A harvester head hangs from an excavator's boom end, which offers four M20 bolts at 170 x 120 mm. The part wanted here lies flat against it and carries two upright steel cheeks below, 25 mm thick and 120 mm long, parallel to the 170 mm side, centred on the bolts and 81 mm apart inside. The cheeks hold a swinging link. The worst pull is 36 kN, jerks included, and can lean 45°; across the 120 mm side it then acts 212 mm below this part. It works outdoors, is handled at every change of attachment, and is needed 120 times a year.

A leaning pull decides the thickness. At 45° the 36 kN splits into 25.5 kN down and 25.5 kN sideways. Sideways it makes 25.5 x 0.212 = 5.4 kNm, or 45 kN on the two bolts of one side; with half the downward pull, each carries 29 kN.

These bolts stand 25 mm beyond the cheeks' ends. Half the plate's width, 85 mm, bends there: 29,000 x 25 / (85 x 20² / 6) = 128 MPa. So 20 mm of S355 has more than twice the strength needed.

The plate is 220 x 170 mm, which leaves 14 mm outside each 22 mm hole. An M20 nut clears the cheek's end by nearly 8 mm, so the weld there must stay small.

It is laser cut and welded to the cheeks. Tumbling breaks the edges that hands meet, and paint follows.

The part in FreeCAD (millimetres):

```python
"""Hanger plate."""

import FreeCAD as App
import Part
from FreeCAD import Vector

HANGER = (220, 170)
HANGER_T = 20
HANGER_BOLTS = (170, 120)

length, width = HANGER
plate = Part.makeBox(length, width, HANGER_T, Vector(-length / 2, -width / 2, 0))
corners = [
    e for e in plate.Edges
    if e.BoundBox.ZLength > HANGER_T / 2
]
plate = plate.makeFillet(20, corners)

bolts = [
    Part.makeCylinder(11, HANGER_T + 2, Vector(x, y, -1))
    for x in (-HANGER_BOLTS[0] / 2, HANGER_BOLTS[0] / 2)
    for y in (-HANGER_BOLTS[1] / 2, HANGER_BOLTS[1] / 2)
]

result = plate.cut(bolts)
Part.show(result)
```
